- Needed: a spacer that keeps a small steel stop plate in its place along a pin, inside a circuit breaker's mechanism.
- The pin is 4 mm in diameter and fixed between two side plates.
- The spacer fills the space from a side plate's inner face, 14 mm from the mid-plane, to the stop plate's outer face, 2.77 mm from the mid-plane.
- A main spring, 10.6 mm outside diameter, passes beside the pin. At its closest, its axis is 8.0 mm from the pin's axis. The two must not touch.
- Two pins each take one spacer on either side of the mid-plane. The same piece should fit all four places.
- It sees only light thrust along the pin, and nothing turns on it.
- Closed panel, up to 40 °C.
- 400,000 a year.

Only the length of this piece does any work, so it is a plain ring sawn from brass tube and tumbled to remove the burrs. Brass needs no plating in a closed panel.

- **Length:** 14 - 2.77 = 11.23 mm, which fills the space between side plate and stop plate.
- **Bore:** 4.2 mm, which slips over the 4 mm pin by hand.
- **Outside:** 5 mm, so the wall is 0.4 mm. The spring decides this: 8.0 - 5.3 - 2.5 leaves 0.2 mm between the coils and the sleeve. A 6 mm tube would rub on the spring.
- **Ends:** both are square and alike, so the sleeve fits either way round and in all four places.

The part in OpenSCAD (millimetres):

```openscad
// Cradle sleeve.

$fn = 96;

SHEET = 1.52;
PIN_D = 4;
SLEEVE_D = 5;
FRAME_Y = 14;
UPPER_Y = 1.25;

outside = SLEEVE_D;
bore = PIN_D + 0.2;
length = FRAME_Y - UPPER_Y - SHEET;

module ring() {
    linear_extrude(height = length)
        difference() {
            circle(d = outside);
            circle(d = bore);
        }
}

ring();
```
